To keep label web taut, a spring leaf presses it against a fixed, bright steel bar of 12 mm diameter that lies across it. Design what touches the web. The leaf is 0.4 mm stainless, 80 mm wide, and ends in a flat about 25 mm long; the bar's middle is opposite a line 10 mm from the leaf's tip. The force is about 16 N and should give about 8 N of drag. Freshly printed labels face the leaf, the liner faces the bar, and the web passes at up to 333 mm/s. Turning the leaf's mount to set the drag shifts the contact line a little. One per machine, 120 machines a year.

Fresh print passes under this part all day, so it must be soft and must not collect grit on a hard edge. Felt meets that. Half of the pressing force is wanted as drag, shared between felt on label and liner on steel, and the leaf's mount can be turned to trim it.

The pad is a plain rectangle of 80 x 16 x 2 mm, glued to the leaf. It covers the leaf's full width, so bare steel can't touch the labels and the force is spread over that width: 16 N over 80 mm is 0.2 N per millimetre.

Only a narrow band presses on the round bar. The 16 mm length puts 8 mm on each side of that band, so the contact stays on felt when the mount is turned. The pad ends 2 mm before the leaf's tip, which makes it easy to place. It is laser cut from 2 mm sheet. Smudging is to be tested.

The model, in CadQuery:

```python
"""Brake pad."""

import cadquery as cq

WEB_W = 80
LINING_T = 2
BRAKE_PAD = 16

pad = cq.Workplane("XY").box(BRAKE_PAD, WEB_W, LINING_T, centered=(True, True, False))

result = pad
```
